- Seals the lid of a hydraulic oil tank on a welding positioner.
- Lower face: a flat steel frame, 910 x 380 mm outside with 24 mm corners, and 830 x 300 mm inside with 10 mm corners.
- Upper face: a flat steel lid, 8 mm thick.
- Ten M8 screws pass through, 23 mm in from the outer edges: four along each long side at x = ±144 and ±432, and one in the middle of each short side.
- Mineral oil splashes inside; 0.05 bar; dust outside.
- The lid comes off for cleaning.
- 12 a year.

The pressure is slight, so the seal has to follow uneven plate more than resist force. The screws stand up to 288 mm apart, and welding leaves the frame less than flat. A soft sheet 3 mm thick, squeezed by 0.6 mm or 20%, takes up such waves.

NBR withstands mineral oil. The gasket covers the whole 40 mm frame. Between each 9 mm screw hole and the oil there remain 12.5 mm of rubber, and the screws keep the sheet from shifting once the lid is on.

One closed frame has no corner joints to leak. It is laser-cut from sheet, because a cutting die would not pay at 12 a year.

The model, in FreeCAD:

```python
"""Tank gasket."""

import FreeCAD as App
import Part
from FreeCAD import Vector

CLEAR = {3: 3.2, 4: 4.5, 5: 5.5, 6: 6.6, 8: 9, 10: 11, 12: 13.5, 16: 17.5, 20: 22}
TANK_L = 910
TANK_W = 380
TANK_T = 4
TANK_BEND = 20
TANK_FLANGE_W = 40
GASKET_T = 3
LID_SCREWS = [(x, y) for x in (-432, -144, 144, 432) for y in (-167, 167)] + [(-432, 0), (432, 0)]


def holes(shape, points, d, depth):
    """Through holes along z."""
    return shape.cut([Part.makeCylinder(d / 2, depth + 2, Vector(x, y, -1)) for x, y in points])


def rounded_box(length, width, height, radius):
    box = Part.makeBox(length, width, height, Vector(-length / 2, -width / 2, 0))
    corners = [e for e in box.Edges if e.BoundBox.ZLength > height / 2]
    return box.makeFillet(radius, corners)


def tank_frame(thickness):
    outer = rounded_box(TANK_L, TANK_W, thickness, TANK_BEND + TANK_T)
    inner = rounded_box(TANK_L - 2 * TANK_FLANGE_W, TANK_W - 2 * TANK_FLANGE_W, thickness + 2, 10)
    return outer.cut(inner.translated(Vector(0, 0, -1)))


part = tank_frame(GASKET_T)
part = holes(part, LID_SCREWS, CLEAR[8], GASKET_T)

result = part
Part.show(result)
```
